Please design the cover that gathers clean air above a panel filter and carries the suction fan of a sweeping robot.

Origin: the filter's centre, on top of its gasket; x forward.
- Gasket: a ring, 260 × 360 inside and 296 × 396 outside. It pushes up with 330 N.
- Four M6 posts at x −110 and 135, y ±215 hold the cover down. For a filter change its rear edge lifts by 8 while the front pair stays in.
- Fan, 2.5 kg: sits on a face at height 66, centred at x 0, y 63. Its inlet is 110 across, with four M5 screws on a 150 circle at 45°.
- A vibrator below, at y −110, is 36 × 88 and rises to height 29. Its cable leaves upward at x 66, y −130, through a grommet for a 28 mm hole.

It shakes, and stays dry. 300 a year.

At 300 a year a simple forming tool pays, and a shallow tray suits it. So the hood is vacuum formed in ABS, 3 mm thick, then routed.

A flat flange of 304 × 464 mm takes the gasket and reaches the posts. Inside it rises a box, 63 mm high within, so its top is the fan's seat at 66 and the vibrator has 34 mm above it. The box's walls stand right beside the gasket. They stiffen the flange along its long sides, where no post holds it against the 330 N.

Walls have 6° of draft, and corners are well rounded, 33 mm in plan and 13 at the top edge, so the sheet doesn't thin too much there.

The post holes are 7.6 mm: 1.6 mm of play on M6 lets the hood tip about its front pair. The fan's inlet and the cable's 28 mm hole are routed into the top; the fan's 5.5 mm screw holes are drilled.

CAD program (OpenSCAD, mm):

```openscad
// Filter hood.

$fn = 180;

SIDES = [-1, 1];
CLEAR_5 = 5.5;  // ISO 273 clearance holes
CLEAR_6 = 6.6;
FAR = 1500;  // reach of a cut that goes through everything
WALL = 3;
FILTER_OPEN = [260, 360];
HOOD_HIGH = 63;
HOOD_FLANGE = [304, 464];
HOOD_POSTS = [for (x = [-110, 135], side = SIDES) [x, side * 215]];
FAN_BOLTS = ring(75, 4, 45);
FAN_INLET = 110;
FAN_Y = 63;
SHAKER_GROMMET = [66, -130];
GROMMET_HOLE = 28;

CORNER = 30;  // corner radius at the foot of the hood's inside
DRAFT = 6;
STEPS = 16;  // facets along each fillet
eps = 0.01;

// Points evenly spaced on a circle.
function ring(radius, count, start = 0) =
    [for (k = [0 : count - 1]) radius * [cos(start + 360 * k / count), sin(start + 360 * k / count)]];

function arc(centre, r, from, to) =
    [for (i = [0 : STEPS]) let (a = from + (to - from) * i / STEPS) centre + r * [cos(a), sin(a)]];

// Holes right through.
module holes(d, points) {
    for (p = points)
        translate(p) cylinder(d = d, h = 2 * FAR, center = true);
}

// A convex profile of radius and height, carried round the four corners.
module rounded_block(profile) {
    middle = (FILTER_OPEN - [12, 12]) / 2 - [CORNER, CORNER];
    hull()
        for (x = SIDES, y = SIDES)
            translate([x * middle[0], y * middle[1]])
                rotate_extrude() polygon(profile);
}

// The inside of the filter hood, or its outside: a flange, and a raised part with 6 degrees of draft.
module hood_form(grow = 0) {
    high = HOOD_HIGH + grow;
    top_r = 10 + grow;
    foot_r = 7 - grow;
    top_z = high - top_r;
    foot_z = grow + foot_r;

    // Fillet centres, measured from the corner axes
    top_x = CORNER + grow - top_z * tan(DRAFT) - top_r / cos(DRAFT);
    foot_x = CORNER + grow - foot_z * tan(DRAFT) + foot_r / cos(DRAFT);
    top = arc([top_x, top_z], top_r, DRAFT, 90);
    foot = arc([foot_x, foot_z], foot_r, 270, 180 + DRAFT);

    // Raised part, with its rounded top
    wall_foot = foot[STEPS];
    rounded_block(concat(
        [[0, wall_foot[1] - eps], wall_foot - [0, eps], wall_foot],
        top,
        [[0, high]]
    ));

    // Fillet at the foot, in convex layers
    for (i = [0 : STEPS - 1])
        rounded_block([
            [0, foot[i][1] - eps],
            foot[i] - [0, eps],
            foot[i],
            foot[i + 1],
            [0, foot[i + 1][1]]
        ]);

    // Flange
    size = HOOD_FLANGE + 8 * (WALL - grow) * [1, 1];
    translate([-size[0] / 2, -size[1] / 2, grow - 2 * WALL])
        cube([size[0], size[1], 2 * WALL]);
}

difference() {
    hood_form(WALL);
    hood_form();
    holes(FAN_INLET, [[0, FAN_Y]]);
    holes(GROMMET_HOLE, [SHAKER_GROMMET]);
    holes(CLEAR_5, [for (p = FAN_BOLTS) p + [0, FAN_Y]]);
    holes(CLEAR_6 + 1, HOOD_POSTS);
}
```
